- Base of a 19 kg bench analyser: carries the chassis, closes the underside, lets cooling air in. 150 a year.
- Datum: bench, under the middle of the front edge; x right, y back, z up.
- The cover above is 450 wide and 360 deep, its front corners cut by 45 x 45; its lower edge is at z 50.
- Feet 25 high with M6 studs at x ±160, y 20 and 335. Posts tapped M6 stand over the front two.
- M4 screws from below: bulkhead at x -203, -180, 70, 180, y 246; drip tray at x -135, y 100 and 290. Rear panel: x 0 and ±120, z 40. Earth stud: x -195, y 290.
- M3 board spacers: x 57, 132, 207; y 262 and 348.
- A 12 mm drain fitting passes at x -44, y 325.
- A 1.5 mm steel rim, z 32 to 72, is spot-welded inside the front wall and the two corner walls. It laps inside the cover and takes its front screws.
- Air: at least 2,000 mm² around (97, 110) and again around (-180, 180), closed to fingers.

A base with this many holes, at 150 a year, suits one laser-cut blank. I use 1.5 mm DC01 steel, folded into a pan: the floor at z 25 and six walls up to z 50, level with the cover's lower edge. The corners and the rim are welded and the pan is then powder coated. The inside is masked for 12 mm across at the earth stud, because the coat insulates and the stud must sit on bare steel to earth the pan.

The front feet pass through 6.6 mm holes into the posts, so their load goes straight up into the chassis and the pan is only clamped. No post stands over the rear feet, and 1.5 mm of sheet is too thin for an M6 thread, so those holes are 8.7 mm for clinch nuts.

Each air field has seven slots of 5 x 70 mm, about 2,400 mm². At 5 mm wide they keep fingers out. The drain hole is 16 mm, which leaves 2 mm round the fitting. Cut edges are broken by 0.3 mm, so that they don't cut hands.

The part in FreeCAD (millimetres):

```python
"""Plinth."""

import math
import FreeCAD as App
import Part
from FreeCAD import Vector

HALF, CHAMFER, DEPTH = 225, 45, 360
FRONT = HALF - CHAMFER
FOOT_H = 25
FOOT_X = 160
FOOT_Y = (20, 335)
PLINTH_Z = 50
SKIN = 1.5  # sheet steel
EDGE_BREAK = 0.3  # brushed onto the edges of wall tops, air slots and drain hole
WALL_Y = 232
LINE_Y = 110  # the middle of the right air field
FOOT_NUT_D = 8.7
TRAY_X = (-142, 48)
TRAY_RIM = 7
GEL_X = (16, 95)
NEST_X = 42
COLD_X = NEST_X + sum(GEL_X) / 2
BEND_R = 2 * SKIN  # outside of the bends
DRAIN_D = 16
SLOT_L, SLOT_W = 70, 5
X, Y, Z = Vector(1, 0, 0), Vector(0, 1, 0), Vector(0, 0, 1)
SIDES = (-1, 1)


def bore(d, places, out=-Z, depth=10):
    """Cutters that go in from places on the outside."""
    return [Part.makeCylinder(d / 2, depth, p, -out) for p in places]


def slot(x, y):
    """A cutter for an air slot along y."""
    r, h = SLOT_W / 2, (SLOT_L - SLOT_W) / 2
    a, b = Vector(x + r, y - h, FOOT_H), Vector(x + r, y + h, FOOT_H)
    c, d = Vector(x - r, y + h, FOOT_H), Vector(x - r, y - h, FOOT_H)
    outline = Part.Wire([
        Part.LineSegment(a, b).toShape(),
        Part.Arc(b, Vector(x, y + h + r, FOOT_H), c).toShape(),
        Part.LineSegment(c, d).toShape(),
        Part.Arc(d, Vector(x, y - h - r, FOOT_H), a).toShape(),
    ])
    return Part.Face(outline).extrude(Z * SKIN)


def polygon(*points):
    return Part.Face(Part.makePolygon([*points, points[0]]))


def corner_tan(p):
    """Tangent of half the angle that the walls turn at a corner of the plan."""
    return math.tan(math.radians(90 if p.y == DEPTH else 45) / 2)


def is_cut_edge(e):
    """Wall tops, air slots and drain. Bend reliefs, screw holes and weld seams stay square."""
    if isinstance(e.Curve, Part.Circle):
        return round(e.Curve.Radius, 3) in (SLOT_W / 2, DRAIN_D / 2)
    on_rim = abs(e.CenterOfMass.z - PLINTH_Z) < 0.01 and e.Length > 2 * SKIN
    return on_rim or abs(e.Length - (SLOT_L - SLOT_W)) < 0.01


DRAIN = Vector(-44, 325, FOOT_H)
BOARD = Vector(132, 305, FOOT_H)
FEET = [Vector(s * FOOT_X, y, FOOT_H) for y in FOOT_Y for s in SIDES]
REAR_SCREWS = [Vector(x, DEPTH, 40) for x in (-120, 0, 120)]
WALL_SCREWS = [Vector(x, WALL_Y + 14, FOOT_H) for x in (-203, -180, 70, 180)]
TRAY_SCREWS = [Vector(TRAY_X[0] + TRAY_RIM, y, FOOT_H) for y in (100, 290)]
SPACER_SCREWS = [BOARD + Vector(x, y, 0) for x in (-75, 0, 75) for y in (-43, 43)]
EARTH = Vector(-195, 290, FOOT_H)
PLAN = [Vector(x, y, FOOT_H) for x, y in (
    (FRONT, 0), (HALF, CHAMFER), (HALF, DEPTH), (-HALF, DEPTH), (-HALF, CHAMFER), (-FRONT, 0))]

# Each wall is bent up from the floor; the edges between walls are left as vees for welding
floor, sheets = [], []
for a, b in zip(PLAN, PLAN[1:] + PLAN[:1]):
    along = (b - a).normalize()
    inward = Z.cross(along)

    p = a + along * (BEND_R * corner_tan(a)) + inward * BEND_R
    q = b - along * (BEND_R * corner_tan(b)) + inward * BEND_R
    floor.append(p)
    section = polygon(p, q, q + Z * SKIN, p + Z * SKIN)
    sheets.append(section.revolve(p + Z * BEND_R, -along, 90))

    start = a + along * (SKIN * corner_tan(a) + 0.05)
    end = b - along * (SKIN * corner_tan(b) + 0.05)
    low, high = Z * BEND_R, Z * (PLINTH_Z - FOOT_H)
    wall = polygon(start + low, end + low, end + high, start + high)
    sheets.append(wall.extrude(inward * SKIN))

plinth = polygon(*floor).extrude(Z * SKIN).multiFuse(sheets).removeSplitter()

cutters = bore(6.6, FEET[:2]) + bore(FOOT_NUT_D, FEET[2:]) + bore(DRAIN_D, [DRAIN])
cutters += bore(4.5, WALL_SCREWS + TRAY_SCREWS + [EARTH]) + bore(4.5, REAR_SCREWS, Y)
cutters += bore(3.4, SPACER_SCREWS)
# air slots, right and left
for x, y in ((COLD_X, LINE_Y), (-FRONT, LINE_Y + 70)):
    cutters += [slot(x + 11 * i, y) for i in range(-3, 4)]
plinth = plinth.cut(cutters)

result = plinth.makeChamfer(EDGE_BREAK, [e for e in plinth.Edges if is_cut_edge(e)])
Part.show(result)
```
